Design the insulating body of one 12 kV breaker pole (75 kV impulse), which works in dry nitrogen. z runs back along its axis from an earthed carrier plate.

- The plate has four M10 studs at ±55 by ±55.
- Held without voids: a cushioned interrupter, Ø93, z 232 to 412, with a Ø36 stem on to z 442; a stem guide with a Ø42 collar, z 227 to 232; a terminal bar 50 square at z 202, from 35 below the axis to 85 above, where a conductor is bolted on.
- An insulating pushrod, Ø66 over its ribs, moves on the axis between z 7 and 162.
- The contacts push the stem back with 2.2 kN. In a short circuit the next pole, 210 away, adds 3.8 kN per metre sideways between the terminal and the stem's end. The terminal and its conductor add 0.7 kN sideways at z 202, and the conductor bolted to the stem's end 1.2 kN at z 442.
- Surface path from live metal to the plate: at least 125.

600 a year.

The parts must sit in the insulation without voids, so I cast epoxy round them, gelled under pressure in a heated mould. 600 a year pay for the mould.

The barrel is 112 mm across and leaves 9.5 mm of resin over the cushion. A square boss puts 11 mm round the terminal, whose end stands 6 mm proud for the bolted joint. The foot is a flange 140 square and 18 thick with four 12 mm holes.

A slide forms the pushrod's room. It tapers from 84 to 76 mm so that the slide draws out, and still clears the rod by 5 mm.

Side load bends the shell most at its foot: 3.8 N/mm × 240 × 322 + 700 N × 202 + 1200 N × 442 = 965 N m on a 112/84 mm ring gives 10 MPa, and the contact force adds 0.5. That is well below the 70 MPa or so at which cast epoxy breaks.

Nine round ribs lengthen the path over the outside.

CAD program (FreeCAD, mm):

```python
"""Pole shell."""

import math

import FreeCAD as App
import Part
from FreeCAD import Vector

SIDES = (-1, 1)
TANK_Y0 = 450
FLANGE = 12
PLATE_BACK = TANK_Y0 - FLANGE
STUD_HOLE = {10: 12, 12: 14}
POLE_STUDS, POLE_FLANGE, POLE_END = [(s * 55, t * 55) for s in SIDES for t in SIDES], 18, 870
TERMINAL_Y = 640
TERMINAL_W = 50
TERMINAL_R = 4
TERMINAL_TOP = 85
TERMINAL_FOOT = -35
BOTTLE_Y = 670
BOTTLE_D = 88
BOTTLE_CAP = 4
CERAMIC_L = 85
SHIELD_RING_T = 2
CAP_BORE = 36
TOUCH_Y = BOTTLE_Y + BOTTLE_CAP + CERAMIC_L + SHIELD_RING_T / 2
BOTTLE_END = 2 * TOUCH_Y - BOTTLE_Y
FIXED_END = 880
CAP_HUB = 68
CAP_RIM = 1
CUSHION_T = 2.5


def rounded_box(size, corner, radius, axis):
    """A box with its four edges along the axis rounded."""
    box = Part.makeBox(*size, corner)
    edges = [e for e in box.Edges if abs(e.tangentAt(e.FirstParameter).dot(axis)) > 0.99]
    return box.makeFillet(radius, edges)


def outline(*corners):
    """A polygon of (u, v), or (u, v, radius) where the corner is round."""
    points = [Vector(c[0], 0, c[1]) for c in corners]
    bends = []
    for i, corner in enumerate(corners):
        point = points[i]
        if any(corner[2:]):
            radius = corner[2]
            back = (points[i - 1] - point).normalize()
            ahead = (points[(i + 1) % len(points)] - point).normalize()
            half = back.getAngle(ahead) / 2
            start = point + back * (radius / math.tan(half))
            middle = point + (back + ahead).normalize() * (radius / math.sin(half) - radius)
            end = point + ahead * (radius / math.tan(half))
            bends.append((start, middle, end))
        else:
            bends.append((point, None, point))
    edges = []
    for i, (start, middle, end) in enumerate(bends):
        if middle is not None:
            edges.append(Part.Arc(start, middle, end).toShape())
        edges.append(Part.LineSegment(end, bends[(i + 1) % len(bends)][0]).toShape())
    return Part.Face(Part.Wire(edges))


def rod(d, z0, z1, point=(0, 0)):
    return Part.makeCylinder(d / 2, z1 - z0, Vector(*point, z0))


def turned(*corners):
    """A profile of (diameter, z) or (diameter, z, corner radius), revolved about z."""
    profile = outline(*[(c[0] / 2, *c[1:]) for c in corners])
    return profile.revolve(Vector(0, 0, 0), Vector(0, 0, 1), 360)


def sheds(core, tip, z0, pitch, count):
    """The corners of a row of round, drafted ribs on an insulator."""
    return [c for z in (z0 + k * pitch for k in range(count)) for c in ((core, z - 8), (tip + 8, z, 3), (core, z + 8))]


def terminal_bar(z=0):
    return rounded_box(
        (TERMINAL_W, TERMINAL_TOP - TERMINAL_FOOT, TERMINAL_W),
        Vector(-TERMINAL_W / 2, TERMINAL_FOOT, z - TERMINAL_W / 2),
        TERMINAL_R,
        Vector(0, 1, 0),
    )


def interrupter_body():
    """The sealed interrupter from outside, where it lies in its shell."""
    front, rear, step = BOTTLE_Y - PLATE_BACK, BOTTLE_END - PLATE_BACK, BOTTLE_CAP - CAP_RIM
    body = rod(BOTTLE_D, front + step, rear - step)
    return body.multiFuse([rod(CAP_HUB, front, rear), rod(CAP_BORE, rear, FIXED_END - PLATE_BACK)]).removeSplitter()


def cushion_body():
    front, rear, across = BOTTLE_Y - PLATE_BACK, BOTTLE_END - PLATE_BACK, BOTTLE_D + 2 * CUSHION_T
    return turned((0, front), (across, front, 3), (across, rear, 3), (0, rear))


def make_pole_shell():
    """Cast round the interrupter and the upper terminal."""
    terminal, bottle, end = (y - PLATE_BACK for y in (TERMINAL_Y, BOTTLE_Y, POLE_END))
    shell = turned((0, 0), (112, 0), *sheds(112, 128, 60, 24, 4), *sheds(112, 128, 280, 24, 5), (112, end, 14), (0, end))
    flange = rounded_box((140, 140, POLE_FLANGE), Vector(-70, -70, 0), 15, Vector(0, 0, 1))
    boss = rounded_box((72, TERMINAL_TOP - 6, 72), Vector(-36, 0, terminal - 36), 14, Vector(0, 1, 0))
    shell = shell.multiFuse([flange, boss]).removeSplitter()

    cuts = [
        turned((0, 0), (84, 0), (76, terminal - 35, 8), (40, terminal - 30), (40, terminal), (0, terminal)),  # room for the pushrod
        rod(GUIDE_COLLAR_D, terminal, bottle),
        cushion_body(),
        interrupter_body(),
        terminal_bar(terminal),
    ]
    cuts += [rod(STUD_HOLE[10], 0, POLE_FLANGE, point) for point in POLE_STUDS]
    for tool in cuts:
        shell = shell.cut(tool)
    return shell.removeSplitter()


GUIDE_COLLAR_D = 42

result = make_pole_shell()
Part.show(result)
```
